The lid of a transformer's oil tank is bolted to a rim round the top of its thin walls. This part is the rim along one long wall.

- Datum: middle of the wall's top edge, on its outer face. The wall is 1062.4 mm long and 1.21 thick, with cooling fins that begin 55 mm below the edge.
- Lid bolts: ten M10, 30 mm out, 115 mm apart, centred.
- The lid's gasket, of NBR 6 mm thick, reaches 41 mm out. Beyond it a 5 mm square bar, centred 46 mm out, lies on the rim and sets the gasket's squeeze.
- At both corners it meets the rim of the short wall, level with it, and must be oil-tight there.
- Pressure under the lid: up to 0.3 bar, or 480 N for each of the 28 bolts all round.
- Lifting: the transformer hangs by two lugs on the lid, 340 mm either side of the middle. Tank and oil then hang from the rims, about 6.5 kN in all.
- Outdoor air, hot oil inside.
- 400 a year.

A wall 1.2 mm thick can neither hold bolts nor keep a gasket flat. A rolled angle does both: one leg is welded down the wall and stiffens it, the other is the seat. Angle of 50 × 50 × 5 mm in S235 needs only sawing, drilling, welding and grinding.

Both legs follow from the neighbours. The outer edge of the square bar lies 48.5 mm out, so a 50 mm leg just carries it. The hanging leg ends 5 mm above the fins.

The ends are mitred at 45°, from 1062.4 mm at the wall to 1162.4 at the outer edge. The seat then runs level round the corner, with one straight seam to weld and grind flush, since the gasket and the bar lie across it.

Ten 11 mm holes give the M10 bolts 0.5 mm of play all round. Under pressure the seat bends at its root, 25 mm from the bolts: 480 × 25 / (115 × 5² / 6) = 25 MPa. Lifting pulls the same way: if the eight bolts beside the lugs take all of it, 6500 / 8 = 810 N each gives 42 MPa.

Tightening bends the seat far more. Once the lid rests on the square bar, 16 mm beyond the bolts, each further kN in a bolt can give 1000 × 16 / (115 × 5² / 6) = 33 MPa, so 7 kN more reaches the 235 MPa at which S235 yields. An M10 bolt of class 8.8 at its usual 50 N·m or so pulls about 25 kN. The lid bolts must therefore be tightened in small steps, evenly all round, only until the lid rests on the bar.

Squeezing the gasket to 5 mm takes a pull of its own, centred about 20 mm out, 10 mm inside the bolts. It bends the seat the same way as lifting, by 1000 × 10 / (115 × 5² / 6) = 21 MPa for each kN. With 42 MPa kept for lifting, the seat can take (235 − 42) / 21 = 9 kN a bolt, at about 18 N·m. That is 9000 / (42 × 115) = 1.9 MPa on the gasket. Far less would hold the 0.03 MPa under the lid, but NBR so wide and thin may need more to close. This is still open: a piece of the gasket must first be pressed to 5 mm. If that takes more than 1.9 MPa, a softer gasket or a thicker angle must be chosen.

CAD program (FreeCAD, mm):

```python
"""Side rim."""

import FreeCAD as App
import Part
from FreeCAD import Vector


def spaced(count, pitch):
    """Evenly spaced places, centred on zero."""
    return [pitch * (k - (count - 1) / 2) for k in range(count)]


HOLE_M10 = 11
TANK_L = 1060
FIN_T = 1.21
RIM = 50
RIM_WALL = 5
RIM_BOLT = 30
RIM_L = TANK_L + 2 * FIN_T
RIM_SIDE_BOLTS = spaced(10, 115)


def outline(points):
    """A polygon."""
    return Part.Face(Part.makePolygon(points + points[:1]))


def mitres(shape, long, wide):
    """Cuts both ends of a member along x at 45 degrees: it is long at y = 0, and shorter toward +y."""
    ends = [(-long / 2, 0), (long / 2, 0), (long / 2 - wide, wide), (wide - long / 2, wide)]
    face = outline([Vector(x, y, -long) for x, y in ends])
    return shape.common(face.extrude(Vector(0, 0, 2 * long)))


long = RIM_L
bolts = RIM_SIDE_BOLTS

section = [(0, 0), (-RIM, 0), (-RIM, -RIM_WALL), (-RIM_WALL, -RIM_WALL), (-RIM_WALL, -RIM), (0, -RIM)]
profile = outline([Vector(-long / 2 - RIM, y, z) for y, z in section])
part = profile.extrude(Vector(long + 2 * RIM, 0, 0))
part = mitres(part, long, -RIM)
holes = [
    Part.makeCylinder(HOLE_M10 / 2, RIM_WALL, Vector(x, -RIM_BOLT, -RIM_WALL))
    for x in bolts
]
part = part.cut(Part.makeCompound(holes))

result = part
Part.show(result)
```
